A rover's front end rests on a ball caster, and this piece carries the caster between two side cheeks. The datum is the caster's centre, on the caster's flat top. The cheeks' inner faces are 64 mm apart and the cheeks are 3 thick. Each has two 3.4 holes, 5.75 ahead of and behind the datum and 6 above it, reached with a screwdriver from outside only. A blind groove in each cheek, 3.4 wide, 1.2 deep and 5.1 high, opens downward at the datum. The caster's flange has two holes on the cross line, nominally 38 apart, though makers differ by a few millimetres. The floor pushes up with 26 N when someone presses on the rover. Ten a year are wanted, for dry indoor use.

Nobody can hold a nut inside once the bridge is in place, so the bridge has to carry its own. Its ends are blocks 4 thick and 10 high, with hexagonal traps 2.4 deep that seat lock nuts and take their torque. The traps are 5.8 across for nuts of 5.5 and open inward, so a screw's tip would push a loose nut out. Each nut is therefore glued in with epoxy round its flats, clear of the thread, and left to set before the bridge goes in. About 40 mm² of the flats lie in the trap. With half of that wetted, at a cautious 1 MPa on PETG, the glue holds 20 N, and starting a screw takes about 5 N. Once the thread has caught, the screw itself holds the nut. Tongues 1.2 thick slide up the cheeks' grooves and stop at the right height, so the screws find their nuts.

Between the ends a plate 22 x 2 with two low ribs is enough. The flange passes 13 N to each side, 12.8 from the bridge's end. That gives 166 N mm on about 13 mm³ at the slot, or 13 MPa. It is printed in PETG flat on its underside, so the layers run along the span and this stress doesn't pull them apart.

The caster's holes are slots 8 long, which take pitches from about 34 to 42.

The model, in build123d:

```python
"""Caster bridge."""

from build123d import *

WALL = 3
M3_CLEAR = 3.4
NUT_AF, NUT_H, LOCK_NUT_H, NUT_PLAY = 5.5, 2.4, 4, 0.15
CASTER_PITCH = 38
BRIDGE_W, BRIDGE_L, BRIDGE_T, BRIDGE_END_W, BRIDGE_H = 22, 63.6, 2, 17, 10
BRIDGE_HOLE_X, BRIDGE_HOLE_Z, BRIDGE_SLOT = 5.75, 6, (8, 3.6)
BRIDGE_PAD, BRIDGE_LEAD = 1, 0.5  # its ends are so much thicker, for the nuts' traps
TONGUE_W = 3
TONGUE_T = 1.2
TONGUE_H = 5
BRIDGE_RIB = [(0, 0), (0, 2.2), (-0.6, 2.2), (-2, 1.2), (-2, 0)]
ON_BASE = (Align.CENTER, Align.CENTER, Align.MIN)
SIDES = (-1, 1)
BRIDGE_NUT_Y = BRIDGE_L / 2 - WALL - BRIDGE_PAD + NUT_H


def both(half):
    return (-half, half)


edge, end_t, half = BRIDGE_END_W / 2, WALL + BRIDGE_PAD, BRIDGE_L / 2
holes = [(x, BRIDGE_HOLE_Z) for x in both(BRIDGE_HOLE_X)]
with BuildPart() as bridge:
    Box(BRIDGE_W, BRIDGE_L, BRIDGE_T, align=ON_BASE)
    with BuildSketch(Plane.XZ):
        with Locations((edge, BRIDGE_T)):
            Polygon(*BRIDGE_RIB, align=None)
        mirror(about=Plane.YZ)
    extrude(amount=half, both=True)
    with Locations(*[(0, s * (half - end_t / 2)) for s in SIDES]):
        Box(BRIDGE_END_W, end_t, BRIDGE_H, align=ON_BASE)
    chamfer([e for e in bridge.edges().group_by(Axis.Z)[-1] if abs(e.center().Y) > half - 0.1], BRIDGE_LEAD)
    # the tongues
    with BuildSketch(Plane.YZ):
        Polygon((half, 0), (half + TONGUE_T, 0), (half + TONGUE_T, TONGUE_H - BRIDGE_LEAD), (half + TONGUE_T - BRIDGE_LEAD, TONGUE_H), (half, TONGUE_H), align=None)
        mirror(about=Plane.YZ)
    extrude(amount=TONGUE_W / 2, both=True)
    # traps that carry the lock nuts and take their torque, and their way in past the ribs; epoxy on the flats keeps the nuts in
    way = NUT_H + LOCK_NUT_H + 0.5
    with BuildSketch(Plane.XZ.offset(BRIDGE_NUT_Y - way), Plane.XZ.offset(-BRIDGE_NUT_Y)):
        with Locations(*holes):
            RegularPolygon(NUT_AF / 2 + NUT_PLAY, 6, major_radius=False)
    extrude(amount=way, mode=Mode.SUBTRACT)
    with BuildSketch(Plane.XZ):
        with Locations(*holes):
            Circle(M3_CLEAR / 2)
    extrude(amount=half, both=True, mode=Mode.SUBTRACT)
    with BuildSketch():
        with Locations(*[(0, s * CASTER_PITCH / 2) for s in SIDES]):
            SlotOverall(*BRIDGE_SLOT, rotation=90)
    extrude(amount=BRIDGE_T, mode=Mode.SUBTRACT)

result = bridge.part
```
